Behind the blades of a turbomolecular pump a smooth skirt, 200 mm across, spins at 27,000 rpm, clockwise from the inlet, and the fixed ring round it must carry 2,000 sccm of corrosive gas downward against 200 Pa. With heights in mm from the pump's underside, the skirt ends at 78 and the last blades at 184, while the housing offers a 232 mm bore from 78 up to a seat at 161, then a 273 mm recess up to 175, and twelve M8 threads on a 252 mm circle in the seat. At its rim the skirt's radius grows 0.29 mm with speed and 0.23 mm with heat, less at the top, a landing moves it 0.15 mm sideways, and a seizure puts 19 kNm on the ring, of which 500 a year are needed.

Gas leaks back through the gap round the skirt, so the bore follows the skirt's growth. At the rim the gap is 1.1 mm: growth and a landing take 0.67 mm and leave 0.43 mm for tolerances and shaft bending. At the top 0.95 mm is enough.

Eight right-hand grooves with a 200 mm lead run the full 97 mm. A skirt turning clockwise drags gas down them. They shrink from 4 mm deep at the top to 1.5 mm at the outlet, as the gas gets denser.

The ring is turned from 6061-T6, with bore and register in one chucking so that they share an axis. The grooves are milled on five axes and the ring is nickel plated. Screw heads sink into the 14 mm flange. A seizure loads each screw with 19,000 / (12 × 0.126) = 12.6 kN. On the 5.5 mm left under its head that is 286 MPa, so the holes may stretch slightly.

The model, in build123d:

```python
"""Drag stator. Right-hand grooves that grow shallower toward the outlet."""

from math import cos, radians, sin, tan
from build123d import *

SKIRT_R = 100
SKIRT_Z = 78
SKIRT_GAPS = (1.1, 0.95)
DRAG_R, DRAG_Z, DRAG_FLANGE_R, DRAG_FLANGE_Z = 116, 175, 136, 161  # above it the housing widens to a funnel, which gathers the last blades' gas
DRAG_STARTS, DRAG_LEAD, DRAG_LAND, DRAG_ROOT, DRAG_DEPTHS = 8, 200, 28, 46, (1.5, 4)
DOWN = (0, 0, -1)


def polar(r, angle, z=0):
    return r * cos(radians(angle)), r * sin(radians(angle)), z


def circle(r, count, z, start=0):
    return [polar(r, start + 360 * i / count, z) for i in range(count)]


def plain(places, along, d, depth, **more):
    return dict(holes=places, along=along, d=d, depth=depth, **more)


def tapped(places, along, size, length, depth=None, pitch=None, **more):
    pitch = pitch or {3: 0.5, 4: 0.7, 5: 0.8, 6: 1, 8: 1.25, 10: 1.5, 12: 1.75}[size]
    return plain(places, along, round(size - pitch, 1), depth or length + 3 * pitch,
                 tap=size, tap_depth=length, pitch=pitch, **more)


def section(points):
    """Half section about z. A point is (r, z), (r, z, chamfer) or (r, z, 0, radius)."""
    with BuildSketch() as sketch:
        Polygon(*[p[:2] for p in points], align=None)
        for r, z, *size in points:
            if any(size):
                corner = sketch.vertices().sort_by_distance((r, z))[0]
                (chamfer if size[0] else fillet)(corner, size[-1])
    return Plane.XZ * sketch.sketch


def drill(*patterns):
    """Cuts hole patterns into the part being built; threads stand at their major diameter."""
    for h in patterns:
        r, depth = h["d"] / 2, h["depth"]
        mouth, start = h.get("tap", h["d"]) / 2, h.get("counterbore", (0, 0))
        shape = [(0, 0), (start[0] / 2, 0), (start[0] / 2, start[1])] if start[0] else [(0, 0)]
        shape += [(mouth, start[1])]
        if h.get("tap_depth", depth) < depth:
            shape += [(mouth, h["tap_depth"]), (r, h["tap_depth"]), (r, depth)]
        else:
            shape += [(mouth, depth)]
        hole = revolve(section(shape + [(0, depth + r / tan(radians(59)))]), Axis.Z, mode=Mode.PRIVATE)
        with Locations(*[Plane(p, z_dir=h["along"]) for p in h["holes"]]):
            add(hole, mode=Mode.SUBTRACT)


DRAG_TAPS = tapped(circle((DRAG_R + DRAG_FLANGE_R) / 2, 12, DRAG_FLANGE_Z), DOWN, 8, 18)
DRAG_BORE = [(SKIRT_R + gap, z) for gap, z in zip(SKIRT_GAPS, (SKIRT_Z, DRAG_Z))]
DRAG_OUTSIDE = [(DRAG_R - 0.03, SKIRT_Z, 1), (DRAG_R - 0.03, DRAG_FLANGE_Z), (DRAG_FLANGE_R, DRAG_FLANGE_Z, 0.5),
                (DRAG_FLANGE_R, DRAG_Z, 0.5)]
DRAG_SCREWS = plain([(x, y, DRAG_Z) for x, y, _ in DRAG_TAPS["holes"]], DOWN, 9, DRAG_Z - DRAG_FLANGE_Z + 1, counterbore=(14, 8.5))

length = DRAG_Z - SKIRT_Z
low, high = (r + depth for (r, _), depth in zip(DRAG_BORE, DRAG_DEPTHS))
with BuildSketch(Plane.XY.offset(SKIRT_Z)) as land:
    Polygon((SKIRT_R - 1, -DRAG_LAND / 2), (high + 1, -DRAG_ROOT / 2), (high + 1, DRAG_ROOT / 2),
            (SKIRT_R - 1, DRAG_LAND / 2), align=None)
rib = Solid.extrude_linear_with_rotation(land.sketch.face(), (0, 0, SKIRT_Z), (0, 0, length), 360 * length / DRAG_LEAD)
with BuildPart() as drag:
    revolve(section([(low, SKIRT_Z), *DRAG_OUTSIDE, (high, DRAG_Z)]), Axis.Z)
    with PolarLocations(0, DRAG_STARTS, 10):
        add(rib)
    revolve(section([(0, SKIRT_Z), *DRAG_BORE, (0, DRAG_Z)]), Axis.Z, mode=Mode.SUBTRACT)
    drill(DRAG_SCREWS)

result = drag.part
```
